In an electric press that seals coin cells, this part carries the lower die and passes the crimping force to a load cell beneath. Heights are from the platen's top, x and y from the press axis.
- Load cell: 32 mm across, body 2 high, with a 12 mm button reaching 4. All the force must pass through the button.
- Platen: two 8 mm locating holes at x = ±44, y = 0; M5 threads at x = ±45, y = ±25.
- Lower die: a 16 mm spigot, 8 long, under a 32 mm foot that rests at height 21. It comes out after one screw is slackened.
- Other dies clamp to M5 threads at x = 34, y = ±6.
- Load: 13.2 kN downward, 15.8 kN if the controls fail.
- Room: 116 between the columns in x, 70 in y.
- Electrolyte drips on it and is wiped off with alcohol.
- 300 a year.

The block has to be centred by the platen without leaning on it. Two 8 mm pins slide in its 8.03 holes, and its underside stays 1 mm clear of the platen, so the load cell sees all the force. Shoulder screws with wave springs, sunk in 11 mm counterbores, hold it down without clamping it.

A recess 34 across and 3 deep clears the cell's body, and its floor rests on the button. At 15.8 kN the pressure there is 15,800 / (π × 6²) = 140 MPa, which C45 bears. Between recess and die seat 8.5 mm of steel remains.

The seat is 8.5 deep for an 8 mm spigot, so the die's foot takes the force. A set screw from behind clamps the spigot. Its hole is opened to 5.5 for the first 14 mm, so a short screw reaches.

It is milled from C45, with seat and pin holes cut in one set-up to keep the die on the axis. Chrome resists the electrolyte; fits and threads are masked.

The model, in FreeCAD:

```python
"""Die block. z = 0 is its underside, 1 above the platen's top."""

import FreeCAD as App
import Part
from FreeCAD import Vector

TAP_DEPTH = {3: 6.5, 4: 8, 5: 9, 6: 9, 8: 18}  # of blind threads
CLEARANCE = {2: 2.4, 3: 3.4, 4: 4.5, 5: 5.5, 6: 6.6, 8: 9}
COUNTERBORE = {5: (10, 5.5), 6: (11, 7), 8: (14, 8.5)}  # diameter, depth
EDGE = 0.5
SLIP = 0.03  # play of the locating pins in the block's holes
PLATEN_Z, PLATEN_T = 233, 17
LOAD_CELL_D = 32
LOAD_CELL_H = 21
CELL_RECESS_D = LOAD_CELL_D + 2
BLOCK_L, BLOCK_W, BLOCK_T, BLOCK_GAP = 105, 65, 20, 1
BLOCK_Z = PLATEN_Z + PLATEN_T + BLOCK_GAP
GUIDE_X = 45
GUIDE_Y = 25
GUIDE_D = 6
GUIDE_L = 16
BLOCK_SPRING_H = 2
BLOCK_PIN_X = 44
BLOCK_PIN_D = 8
BLOCK_PINS = [(-BLOCK_PIN_X, 0), (BLOCK_PIN_X, 0)]
GUIDE_HOLE, GUIDE_SINK = GUIDE_D + 0.4, BLOCK_GAP + BLOCK_T - GUIDE_L + BLOCK_SPRING_H
CELL_RECESS_H = PLATEN_Z + LOAD_CELL_H - BLOCK_Z
GUIDES = [(sx * GUIDE_X, sy * GUIDE_Y) for sy in (-1, 1) for sx in (-1, 1)]
TOOL_HOLES = [(34, -6), (34, 6)]
CORE_SPIGOT_D = 16
CORE_SEAT_L = 8.5
CORE_LOCK_DEPTH = 4.5
CORE_LOCK_SINK = 14
DOWN = Vector(0, 0, -1)


def on_level(z, places):
    return [Vector(x, y, z) for x, y in places]


block = Part.makeBox(BLOCK_L, BLOCK_W, BLOCK_T, Vector(-BLOCK_L / 2, -BLOCK_W / 2, 0))
upright = [e for e in block.Edges if abs(e.CenterOfMass.z - BLOCK_T / 2) < 1e-4]
block = block.makeChamfer(1, upright)
block = block.cut(Part.makeCylinder(CORE_SPIGOT_D / 2, CORE_SEAT_L, Vector(0, 0, BLOCK_T), DOWN))
rims = [e for e in block.Edges
        if abs(e.CenterOfMass.z) < 1e-4 or abs(e.CenterOfMass.z - BLOCK_T) < 1e-4]
block = block.makeChamfer(EDGE, rims)
block = block.cut(Part.makeCylinder(CELL_RECESS_D / 2, CELL_RECESS_H))  # rests on the load cell's button
for place in on_level(BLOCK_T, GUIDES):
    block = block.cut(Part.makeCylinder(GUIDE_HOLE / 2, BLOCK_T, place, DOWN))
    block = block.cut(Part.makeCylinder(COUNTERBORE[6][0] / 2, GUIDE_SINK, place, DOWN))
for place in on_level(BLOCK_T, BLOCK_PINS):
    block = block.cut(Part.makeCylinder((BLOCK_PIN_D + SLIP) / 2, BLOCK_T, place, DOWN))
for place in on_level(BLOCK_T, TOOL_HOLES):
    block = block.cut(Part.makeCylinder(5 / 2, TAP_DEPTH[5], place, DOWN))  # M5, for the clamp of other dies
lock = Vector(0, BLOCK_W / 2, BLOCK_T - CORE_LOCK_DEPTH)
block = block.cut(Part.makeCylinder(5 / 2, BLOCK_W / 2, lock, Vector(0, -1, 0)))
block = block.cut(Part.makeCylinder(CLEARANCE[5] / 2, CORE_LOCK_SINK, lock, Vector(0, -1, 0)))

result = block
Part.show(result)
```
